A glass pane has to be held on a steel vacuum lid, and it must stay captive when the lid stands upright. Datum is the lid's top face and the window's centre. Stack from below: a silicone seal 4 mm thick, to be squeezed to 3.2 mm; the pane, 310 mm across and 12 mm thick; a 1 mm silicone cushion. Seal and cushion are 310 mm outside and 290 mm inside. The glass must not bear on metal. Eight M6 screws come up through the lid on a radius of 167 mm and stand 11 mm above its face. A steel ring of 390 mm bore surrounds the space and has a weld bead in its inner corner. The vacuum pushes the pane onto its seal, so the holder only supplies the first squeeze. It gets wiped with isopropanol and is in full view. 300 a year.

The holder's main size is a sum: 3.2 + 12 + 1 = 16.2 mm of rebate. At that depth the ring stops metal to metal on the lid, and the seal gets its 20% squeeze however hard the screws are tightened. The rebate is 311 mm across, 0.5 mm clear of the pane all round, and the seal and cushion keep the glass off metal above and below. A 2 mm lip reaches in to 285 mm and holds the pane when the lid is upright. The ring is 355 mm outside and 18.2 mm high. Loads are small and the part is on show, so I turn it from 6061-T6 plate and polish it; it needs no paint. The M6 holes are blind, tapped 13 mm deep for 11 mm of screw, and leave the top plain. The top edges are chamfered by 0.5 mm.

The part in OpenSCAD (millimetres):

```openscad
// Window ring.

$fn = 96;
RING_FN = 360;
eps = 0.01;

EDGE = 0.5;  // chamfer on the two top edges
FRAME_D = 355;
FRAME_BORE = 285;
FRAME_LIP = 2;
PANE_T = 12;
REBATE_D = 311;
SEAL_T = 4;
CUSHION_T = 1;
SEAL_SQUEEZE = 0.8;  // when the bezel sits on the lid
REBATE_H = SEAL_T - SEAL_SQUEEZE + PANE_T + CUSHION_T;
FRAME_H = REBATE_H + FRAME_LIP;
SCREWS = 8;
SCREW_R = 167;
SCREW_D = 6;
SCREW_PITCH = 1;
SCREW_TAPPED = 13;
SCREW_DRILLED = 15;

module at_screws() {
    for (i = [0 : SCREWS - 1])
        rotate([0, 0, (i + 0.5) * 360 / SCREWS])
            translate([SCREW_R, 0, 0])
                children();
}

module frame() {
    rotate_extrude($fn = RING_FN)
        polygon([
            [REBATE_D / 2, 0],
            [FRAME_D / 2, 0],
            [FRAME_D / 2, FRAME_H - EDGE],
            [FRAME_D / 2 - EDGE, FRAME_H],
            [FRAME_BORE / 2 + EDGE, FRAME_H],
            [FRAME_BORE / 2, FRAME_H - EDGE],
            [FRAME_BORE / 2, REBATE_H],
            [REBATE_D / 2, REBATE_H]
        ]);
}

module screw_hole() {
    translate([0, 0, -eps]) {
        cylinder(d = SCREW_D, h = SCREW_TAPPED + eps);
        cylinder(d = SCREW_D - SCREW_PITCH, h = SCREW_DRILLED + eps);
    }
}

difference() {
    frame();
    at_screws() screw_hole();
}
```
